Each plastic fuel tank on our drone sits beside an aluminium truss, with a 5.5 mm gap between them. Something soft must fill that gap at two places per tank, so that the tank neither rattles nor chafes. The truss is 36 mm high between its posts. One bay runs between posts centred 34 and 102 mm from the middle, each 8 mm wide. Bars 4 mm wide close it at top and bottom, and two more make a V between them; the rest is open. The tank's wall is flat out to 100 mm from the middle, and from 12 mm below the truss's mid-height upward. A full tank weighs 2.3 kg and may push sideways with 45 N, shared by two of these. The engine shakes everything, and petrol gets spilt there. That makes 240 a year.

Petrol rules out most soft foams, so this is closed-cell nitrile, which also doesn't soak it up.

The free thickness is 6 mm. In the 5.5 mm gap it is squeezed by 0.5 mm, about 8%, which keeps it touching while the tank moves a little.

The pad is 70 mm long and reaches from the inner edge of the first post, at 30 mm, to the end of the tank's flat wall at 100 mm. It can thus be glued to the whole width of that post, to the bars and to 2 mm of the next post. At 34 mm high it stays within the truss. Two pads share 45 N. Of the part that faces flat wall, only about 810 mm² per pad has a post or bar behind it; the rest spans the truss's openings. The foam on the metal thus bears about 28 kPa. A medium grade, which needs at least 35 kPa to be squeezed by a quarter, bears that.

It is a plain rectangle with 4 mm corners, cut from sheet on a knife plotter, so it has no wrong way round and no tool to pay for. It mustn't be cut by laser: most nitrile foam is blended with PVC, which then gives off hydrogen chloride.

The part in OpenSCAD (millimetres):

```openscad
// Tank bumper, lying on its glued face. The origin is that face's centre, which goes 65 mm from the truss's middle, at mid-height.

$fn = 96;

bumper_size = [70, 34, 6];
corner_radius = 4;

// A rectangular boss, with its upright edges rounded.
module pad(size, radius) {
    linear_extrude(size[2])
        offset(r = radius)
            square([size[0] - 2 * radius, size[1] - 2 * radius], center = true);
}

pad(bumper_size, corner_radius);
```
